The last joint of a robot's finger, white, set by hand and left in its pose to hold a light object of 0.1 kg between two fingers and a thumb. It hinges on a tongue 6.5 mm thick and rounded to 15 mm across, with a 2.4 mm hole for an M2 screw. The tongue carries a rubber washer that stands 0.75 mm out of one face and must be squeezed from the side to give friction, and widens into a shoulder, 15 mm square, 8.9 mm from the hinge. The screw and its lock nut, 4 mm across flats, are tightened from one side only. A rubber ring of 1 by 1.6 mm section goes round the finger for grip. The finger should stop a little past straight and curl to about 100°. Thirty a year.

Small, with a fork, pockets and a slanting groove: sintered PA12 makes all of it in one go, and blasted nylon is white without paint.

The tip is a 15 mm square block that reaches 22 mm beyond the hinge. A 7 mm slot takes the tongue and leaves two cheeks of 4 mm, which the screw pulls together on the washer. Each cheek has a hexagon pocket 4.1 mm wide and 1.8 mm deep. One keeps the nut from turning and the other takes the screw's head, so either side can be the outside and one piece serves both hands.

Behind the hinge the inner corner is rounded and the back one stays square. That corner reaches 10.6 mm from the hinge, more than the 8.9 to the shoulder, so it lands there 12° past straight. The other way the finger curls until the inner faces meet.

The back slopes down to the tip, while the gripping side stays flat for most of its length. The ring lies in a groove 0.5 mm deep.

The model, in build123d:

```python
"""Fingertip."""

import functools
import math
from build123d import *

NUT_M2 = (4, 1.6, 2.2)  # ISO 10511 lock nut: across flats, height of the hexagon, height in all
FINGER, FORK, KNUCKLE_GAP = 15, 7, 8.9
SEGMENTS = {"Root segment": 30, "Middle segment": 25, "Fingertip": 22}
HINGE_SINK, HINGE_HOLE, NUT_POCKET = 1.8, 2.4, NUT_M2[0] + 0.1
BAND, BAND_SUNK, BAND_AT = (1, 1.6), 0.5, (-3.6, -10.6)  # rubber ring at each knuckle: section, groove, where it crosses back and inside
X, Y, Z = Vector(1, 0, 0), Vector(0, 1, 0), Vector(0, 0, 1)
ON_BASE = (Align.CENTER, Align.CENTER, Align.MIN)
UNDER = (Align.CENTER, Align.CENTER, Align.MAX)


def facing(point, way, x=None):
    """A place at the point whose z points that way."""
    return Location(Plane(origin=point, x_dir=x, z_dir=way))


def bore(places, diameter, depth):
    """Holes that go in from each place, against its z."""
    with Locations(*places):
        Cylinder(diameter / 2, depth, align=UNDER, mode=Mode.SUBTRACT)


@functools.cache
def make_finger_band():
    """A rubber ring that gives the finger grip, as it lies stretched in its slanting groove."""
    slant = math.atan2(BAND_AT[0] - BAND_AT[1], FINGER)
    inside = FINGER - 2 * BAND_SUNK
    with BuildPart() as band:
        with BuildSketch(Plane(Pos(0, 0, sum(BAND_AT) / 2) * Rot(0, -math.degrees(slant), 0))):
            RectangleRounded((inside + 2 * BAND[0]) / math.cos(slant), inside + 2 * BAND[0], 1.2)
            Rectangle(inside / math.cos(slant), inside, mode=Mode.SUBTRACT)
        extrude(amount=BAND[1] / 2, both=True, dir=Z)
    return band.part


def hinge_seats():
    """Either cheek takes the screw's head or its nut, in a hexagon that keeps the nut from turning."""
    return [facing((0, s * (FINGER / 2 - HINGE_SINK), 0), s * Y, X) for s in (-1, 1)]


def segment_fork():
    """Cuts the fork at the origin. Its square heel stops the finger a little past straight; the screw sets the washer's squeeze."""
    with Locations((0, 0, -KNUCKLE_GAP)):
        Box(2 * FINGER, FORK, 2 * FINGER, align=ON_BASE, mode=Mode.SUBTRACT)
    bore(hinge_seats(), HINGE_HOLE, FINGER / 2)
    with BuildSketch(*hinge_seats()) as pockets:
        RegularPolygon(NUT_POCKET / 2, 6, major_radius=False)
    extrude(pockets.sketch, amount=HINGE_SINK, mode=Mode.SUBTRACT)
    add(make_finger_band(), mode=Mode.SUBTRACT)


half, length = FINGER / 2, SEGMENTS["Fingertip"]
with BuildPart() as tip:
    with BuildSketch(Plane.XZ) as side:
        Polygon((-half, -length + 3), (-half + 2, -length), (-1, -length), (half, -KNUCKLE_GAP), (half, half), (-half, half), align=None)
        fillet(side.vertices().sort_by_distance((-half, half))[0], half)
    extrude(amount=half, both=True)
    segment_fork()

result = tip.part
```
